Design the fixed upper tube of a telescoping leg for a bath bench. Measure everything down from its top end.

- A 20 mm spigot from the frame enters it by 83 mm.
- A collar sits on the top and grips by two opposed pips 10 mm down, 3.5 mm wide at the root.
- A 6 mm pin from one side at 28.5 mm, in line with a pip, keeps the leg on the spigot.
- An 8 mm spring button points out at 178 mm, square to the pin: to one hand on half of the legs, to the other on the rest.
- The lower leg slides over it with a 25.4 mm bore. That tube's mouth is 43 mm down at the lowest setting and 132 mm at the highest; at the lowest its floor is at 249 mm.

The leg carries up to 1,100 N lengthwise, in soapy water. Four per bench, 120,000 a year.

Two neighbours slide on this tube, one inside and one outside. Stock of 25 x 2.3 mm gives both 0.4 mm of play: 20.4 mm over the spigot and 25 in the 25.4 mm bore.

The button passes the load through the wall: 1,100 / (8 × 2.3) = 60 MPa, easy for 6061-T6.

I make it 200 mm long. That leaves 22 mm of tube below the button and 49 mm to the lower leg's floor at the lowest setting. At the highest, 68 mm still overlaps.

The 8.3 mm button hole goes through both walls, so one part serves legs of either hand. The 6.3 mm pin hole is in one wall only. Two 4 mm holes near the top take the collar's pips.

The tube is sawn, drilled in a jig and anodised. It needs no bending or forming, which matters at 120,000 a year.

The part in CadQuery (millimetres):

```python
"""Inner leg, with its top end at z = 0 and the tube below it.

STUB_END, CLIP_AT, INNER_TOP and BUTTON_AT are measured down the leg from the corner of the frame's rail, 163 mm above that top end.
"""

import cadquery as cq

TUBE_D = 25
WALL = 2.3
PIN_HOLE = 6.3
STUB_END = 161
COLLAR_LIP = 2
PIP_AT = 10
PIP_HOLE = 4
CLIP_AT = 191.5
INNER_TOP, INNER_LENGTH = STUB_END + COLLAR_LIP, 200
BUTTON_AT = 341
BUTTON_HOLE = 8.3


def inner_leg():
    """The pin goes in from one side; the button has a hole on both, so that one tube serves legs of either hand."""
    leg = cq.Workplane("XY").circle(TUBE_D / 2).circle(TUBE_D / 2 - WALL).extrude(-INNER_LENGTH)
    pin = cq.Workplane("XZ", origin=(0, 0, INNER_TOP - CLIP_AT)).circle(PIN_HOLE / 2).extrude(-TUBE_D)
    button = (
        cq.Workplane("YZ", origin=(0, 0, INNER_TOP - BUTTON_AT))
        .circle(BUTTON_HOLE / 2)
        .extrude(TUBE_D, both=True)
    )
    pip = cq.Workplane("XZ", origin=(0, 0, -PIP_AT)).circle(PIP_HOLE / 2).extrude(TUBE_D, both=True)
    return leg.cut(pin).cut(button).cut(pip)


result = inner_leg()
```
